A servo motor drives a strain wave gear in a robot's shoulder. This part carries the motor, and fitters must be able to draw both out while the gear's toothed ring stays in the housing.

Datum: the housing's mounting face, outward positive.

- Housing: 146 mm bore, 7.5 mm deep; eight M8 threads on a 166 mm circle, the first at 22.5°. The recess round the face takes 184 mm.
- Toothed ring: 135 mm in diameter, standing in that bore from −7.5 to −2 mm. Twelve M6 heads on a 120 mm circle rise to +4 mm.
- Motor: 80 mm square, 70 mm pilot, four M5 screws on a 90 mm circle, flange face at +11.4 mm, mass 3.8 kg, axis horizontal, with a shaft seal of its own.
- The motor must be centred on the ring to 0.025 mm.
- Gear grease must stay in.
- Yearly need: 400.

The motor must be true to the toothed ring, so the adapter centres on the ring itself. A lip bored to 135.02 mm slips over the ring's exposed edge for 5 mm. The outside, at 145.9 mm, fits the housing more loosely and doesn't fight it.

Turning in 6061 lets the ring bore and the 70 mm motor pilot be held to each other. The flange is 182 mm across and 11.4 mm thick, which puts the motor's face where it belongs.

The ring's screw heads would foul the flange, so twelve pockets of 11 mm go 5 mm into its back and clear them by 0.5 mm. An O-ring groove, 2.7 mm wide, runs round the lip and keeps the grease from passing between adapter and housing. It leaves 4 mm of wall. Four M5 threads go through for the motor, and eight 9 mm holes take the M8 screws. The M5 threads open into the grease, so their screws are set in thread-locking compound, which seals them too. Liquid gasket under the motor's flange closes that joint, and the motor's own seal closes its shaft.

The model, in CadQuery:

```python
"""Shoulder adapter. z = 0 is the inner face of the toothed ring (the circular spline), 19 mm inside the housing's mounting face; +z points outward, to the motor."""

import cadquery as cq

BIG_PLAY = 0.1
FIT = 0.02  # the play of a pilot that centres gears
LEAD_IN = 0.5
CLEAR = 9  # M8
HEAD = 10  # ISO 4762, M6
CORD = 2  # O-rings

# AC servo motor
MOTOR_PILOT, MOTOR_PCD, MOTOR_SCREW = 70, 90, 5
COLLAR = 6  # the motor shaft's shoulder stands so far out of the flange face

# Strain wave component set: the circular spline stands on z = 0, the cup hangs below, the motor comes from above.
CUP_D, CUP_WIDTH, CUP_PCD, CUP_SCREW, HUB_RISE = 135, 17, 120, 6, 7.4
MOTOR_Z = CUP_WIDTH + HUB_RISE + COLLAR
ROOM_Z = CUP_WIDTH + 1.5

SHOULDER_SPLINE_Y = 20
SHOULDER_ADAPTER_Y = 39
SHOULDER_RING_D, SHOULDER_PCD, SHOULDER_PILOT = 182, 166, 146  # the adapter's flange, its bolt circle, and the housing's bore
SHOULDER_SEAT = 11.5
SHOULDER_SEAT_Z = SHOULDER_ADAPTER_Y - SHOULDER_SPLINE_Y
SHOULDER_LIP_Z = SHOULDER_SEAT + 0.5
SHOULDER_RING_Z = 15.5

# The turned section, with a chamfer on each square outside corner
spigot_r = (SHOULDER_PILOT - BIG_PLAY) / 2
ring_r = SHOULDER_RING_D / 2
pilot_r = MOTOR_PILOT / 2
lip_r = (CUP_D + FIT) / 2
edge = LEAD_IN

piece = (
    cq.Workplane("XZ")
    .polyline([
        (spigot_r - edge, SHOULDER_LIP_Z),
        (spigot_r, SHOULDER_LIP_Z + edge),
        (spigot_r, SHOULDER_SEAT_Z),
        (ring_r - edge, SHOULDER_SEAT_Z),
        (ring_r, SHOULDER_SEAT_Z + edge),
        (ring_r, MOTOR_Z - edge),
        (ring_r - edge, MOTOR_Z),
        (pilot_r + edge, MOTOR_Z),
        (pilot_r, MOTOR_Z - edge),
        (pilot_r, ROOM_Z + edge),
        (pilot_r + edge, ROOM_Z),
        (lip_r, ROOM_Z),
        (lip_r, SHOULDER_LIP_Z + edge),
        (lip_r + edge, SHOULDER_LIP_Z),
    ])
    .close()
    .revolve(360, (0, 0), (0, 1))
)

# For an O-ring on a pilot: it is squeezed by a quarter, and fills 78% of the groove.
groove = (
    cq.Workplane("XY", origin=(0, 0, SHOULDER_RING_Z - 1.35))
    .circle((SHOULDER_PILOT + 1) / 2)
    .circle((SHOULDER_PILOT - 1.5 * CORD) / 2)
    .extrude(2.7)
)
piece = piece.cut(groove)

# The motor's threads and the clearance holes for the housing's screws
piece = (
    piece.copyWorkplane(cq.Workplane("XY", origin=(0, 0, MOTOR_Z)))
    .polarArray(MOTOR_PCD / 2, 45, 360, 4)
    .hole(MOTOR_SCREW)
    .polarArray(SHOULDER_PCD / 2, 22.5, 360, 8)
    .hole(CLEAR)
)

# Over the circular spline's screws
pocket_d, pocket_depth = HEAD + 1, CUP_SCREW - 1
pocket = (
    cq.Workplane("XZ")
    .polyline([
        (0, -1),
        (pocket_d / 2, -1),
        (pocket_d / 2, pocket_depth),
        (0, pocket_depth + 0.18 * pocket_d),  # the height of the drill's cone, by its diameter
    ])
    .close()
    .revolve(360, (0, 0), (0, 1))
    .val()
)
head_pockets = (
    cq.Workplane("XY", origin=(0, 0, ROOM_Z))
    .polarArray(CUP_PCD / 2, 0, 360, 12)
    .eachpoint(lambda loc: pocket.moved(loc))
)

result = piece.cut(head_pockets)
```
